- Holds one short shaft with its mitre gear in a robot's wrist, and keeps the gear oil from the dry side.
- Distances run along the shaft from the point where the gear pair's axes meet.
- Housing: aluminium, with a 36 mm bore that ends in a flat face at 36 mm. Four M3 threads, 10 mm deep, lie on a 43 mm circle in that face, in a recess at least 51 mm across. Where the 50 × 65 × 7 bearing sits, there is no recess.
- The gear's back is at 26 mm, and a pulley hub starts at 52.3 mm; in one place it is a reducer's input hub instead, at 52 mm.
- Shaft 10 mm, for two 10 × 22 × 6 ball bearings (C3 clearance, as both rings are pressed) and a 10 × 19 × 7 lip seal.
- In one of the four places a 50 × 65 × 7 bearing also sits on the outside, from 44 to 51 mm.
- Up to 0.8 Nm and 5,500 rpm; oil on the gear side.
- One design for all places: 1,600 a year.

At 1,600 a year, one turned piece that fits all four places is worth having. Its outside is therefore 50 mm wherever it stands, with 0.01 mm of press for the large bearing that only one of them carries.

The small bearings go as far apart as the room allows, at 26 to 32 mm and 46 to 52 mm. That puts one right behind the gear and the other next to the pulley, so the belt's pull has a short overhang. Between them the bore narrows to 19 mm. It holds the lip seal and gives both bearings a shoulder.

A 36 mm spigot, 10 mm long, centres the piece, and the 50 mm flange rests on the housing's face. Liquid sealant on that face keeps the oil from creeping out past the spigot. Four M3 screws pass through the flange's whole 16 mm. Their holes leave 1.8 mm to the outside, which is enough because they only clamp.

C45 steel expands like the bearing rings, so the fits hold when the wrist is warm; in aluminium they would loosen. Both ends of the bore have lead-ins for pressing. The 19 mm part has one too, at 32 mm, where a sharp edge can cut the lip seal's rubber outside as it is pressed in from the gear's side. This lead-in is 0.5 mm wide at 20° to the axis. It ends at 33.4 mm, so the seal goes at 34 to 41 mm, and the bearing keeps 1 mm of shoulder.

CAD program (CadQuery, mm):

```python
"""Cartridge."""

import math
import cadquery as cq

LEAD_IN = 0.5
PRESS = 0.01
CLEAR = {3: 3.4, 4: 4.5, 5: 5.5, 6: 6.6, 8: 9, 10: 11, 12: 13.5, 20: 22}

SHAFT_BEARING = (10, 22, 6)
CARTRIDGE_Z = (26, 36, 52)
CARTRIDGE_D = (36, 50)
SHAFT_D = 10
SHAFT_SEAL = (SHAFT_D, 19)
SEAL_MOUTH = (0.5, 20)  # width of the lead-in that the seal's rubber outside enters, and its angle to the axis
CARTRIDGE_SEATS = (CARTRIDGE_Z[0], CARTRIDGE_Z[2] - SHAFT_BEARING[2])

bottom, shoulder, top = CARTRIDGE_Z
body_r, flange_r = CARTRIDGE_D[0] / 2, (CARTRIDGE_D[1] + PRESS) / 2
bearing_r, seal_r = (SHAFT_BEARING[1] - PRESS) / 2, SHAFT_SEAL[1] / 2
edge, slope = bottom + SHAFT_BEARING[2], math.tan(math.radians(SEAL_MOUTH[1]))

# (radius, height) points of the turned faces
outside = [
    (body_r - LEAD_IN, bottom),
    (body_r, bottom + LEAD_IN),
    (body_r, shoulder),
    (flange_r, shoulder),
    (flange_r, top - LEAD_IN),
    (flange_r - LEAD_IN, top),
]
inside = [
    (bearing_r + LEAD_IN, bottom),
    (bearing_r, bottom + LEAD_IN),
    (bearing_r, edge),
    (seal_r + SEAL_MOUTH[0], edge),  # the seal's lead-in
    (seal_r, edge + SEAL_MOUTH[0] / slope),
    (seal_r, CARTRIDGE_SEATS[1]),
    (bearing_r, CARTRIDGE_SEATS[1]),
    (bearing_r, top - LEAD_IN),
    (bearing_r + LEAD_IN, top),
]

result = (
    cq.Workplane("XZ")
    .polyline(outside + inside[::-1])
    .close()
    .revolve(360, (0, 0), (0, 1))
    # flange screws
    .faces(">Z")
    .workplane(origin=(0, 0, 0))
    .polarArray(43 / 2, 45, 360, 4)
    .hole(CLEAR[3], 16.5)
)
```
